A soft sintered carrier, 3 mm thick with a 5.92 mm hole that is countersunk to 6.6 mm at the front, drives this central gear of a planetary stage with up to 1.5 Nm, and the gear must stay fixed to it for life. Counted from the carrier's front face, three planets 4.8 mm wide begin at 0.15 mm, with 14 teeth of module 0.5, 20 degrees, profile shift 0.25, on a 16 mm circle inside a 46-tooth ring; another carrier's face turns more slowly at 5.1 mm. The stage ratio must be 63/17, the gear runs in grease, its free end slides in between the planets at assembly, and the yearly need is 10,000.

With a 46-tooth ring the ratio 1 + 46/z = 63/17 gives 17 teeth. The planets' centres at 8 mm are wider than the plain 7.75 mm, so the sun takes a profile shift of 0.3, with tips at 9.7 mm.

Each planet contact carries about 1,500 / 3 / 4.39 = 114 N, so the teeth need a hard skin: 16MnCr5, turned from bar, hobbed, and case-hardened on the teeth only.

The shank is 6 mm, 3 mm long and knurled. It presses into the carrier with 0.08 mm of bite and stops against the gear's larger end. The torque is 500 N at its surface, about 11 MPa over the 2.4 mm that grip between the shank's chamfer and the hole's countersink.

The teeth are 4.95 mm long. They cover the whole planet and stop 0.15 mm short of the slower carrier; that end face is ground. A 0.3 mm chamfer on the free end guides the sun into mesh.

The model, in CadQuery:

```python
"""Second sun. Z = 0 is the shank's end; the carrier's front face, where the teeth begin, is at Z = 3."""

import math
import cadquery as cq

EDGE = 0.3
GAP = 0.1  # how far the chamfer's cutting ring reaches past the teeth
MODULE, PRESSURE_ANGLE = 0.5, 20.0
SUN_TEETH = 17
SUN_SHIFT = 0.3
BACKLASH = 0.05  # in each mesh
SUN_TIP_D = 9.7
SUN_ROOT_D = MODULE * (SUN_TEETH - 2.5 + 2 * SUN_SHIFT)
ROOT_ROUND = 0.12  # height of the rounded floor of a tooth gap
PLANET_W = 4.8
TOOTH_LEAD = 0.3
FIRST_CARRIER_T = 3.0
GEAR_PLAY = 0.15  # on each side of a planet
SUN_SHANK_D = 6.0
SUN_W = PLANET_W + GEAR_PLAY


def polar(radius, angle):
    return radius * math.cos(math.radians(angle)), radius * math.sin(math.radians(angle))


def half_tooth(teeth, shift, radius, extra):
    """Half the angle that an involute tooth spans at that radius; extra thickens it on the pitch circle."""
    pressure, pitch_r = math.radians(PRESSURE_ANGLE), MODULE * teeth / 2
    thickness = MODULE * (math.pi / 2 + 2 * shift * math.tan(pressure)) + extra
    roll = math.acos(min(1.0, pitch_r * math.cos(pressure) / radius))
    return math.degrees(thickness / (2 * pitch_r) + math.tan(pressure) - pressure - math.tan(roll) + roll)


def gear(teeth, shift, inner_d, outer_d, z, width, extra=-BACKLASH / 2):
    """Involute teeth with one on +X, from height z up."""
    low = inner_d / 2 + ROOT_ROUND
    high = outer_d / 2
    start = max(low, MODULE * teeth / 2 * math.cos(math.radians(PRESSURE_ANGLE)))
    flank = [(r, half_tooth(teeth, shift, r, extra)) for r in (start + (high - start) * f for f in (0, 0.15, 0.5, 1))]
    foot, pitch = flank[0][1], 360 / teeth
    outline = cq.Workplane("XY", origin=(0, 0, z)).moveTo(*polar(low, -foot))
    for middle in (k * pitch for k in range(teeth)):
        rising = [polar(r, middle - half) for r, half in flank]
        falling = [polar(r, middle + half) for r, half in reversed(flank)]
        if start > low:
            outline = outline.lineTo(*rising[0])
        outline = (
            outline.spline(rising[1:], includeCurrent=True)
            .threePointArc(polar(outer_d / 2, middle), falling[0])
            .spline(falling[1:], includeCurrent=True)
        )
        if start > low:
            outline = outline.lineTo(*polar(low, middle + foot))
        outline = outline.threePointArc(polar(inner_d / 2, middle + pitch / 2), polar(low, middle + pitch - foot))
    return outline.close().extrude(width)


def tooth_lead(tip_d, lead, z):
    """Ring that chamfers the upper ends of a gear's teeth, at height z."""
    r = tip_d / 2
    return (
        cq.Workplane("XZ")
        .polyline([(r - lead - GAP, z + GAP), (r + GAP, z + GAP), (r + GAP, z - lead - GAP)])
        .close()
        .revolve(360, (0, 0, 0), (0, 1, 0))
    )


shank = cq.Workplane("XY").circle(SUN_SHANK_D / 2).extrude(FIRST_CARRIER_T).faces("<Z").edges().chamfer(EDGE)
teeth = gear(SUN_TEETH, SUN_SHIFT, SUN_ROOT_D, SUN_TIP_D, FIRST_CARRIER_T, SUN_W)

result = shank.union(teeth).cut(tooth_lead(SUN_TIP_D, TOOTH_LEAD, FIRST_CARRIER_T + SUN_W))
```
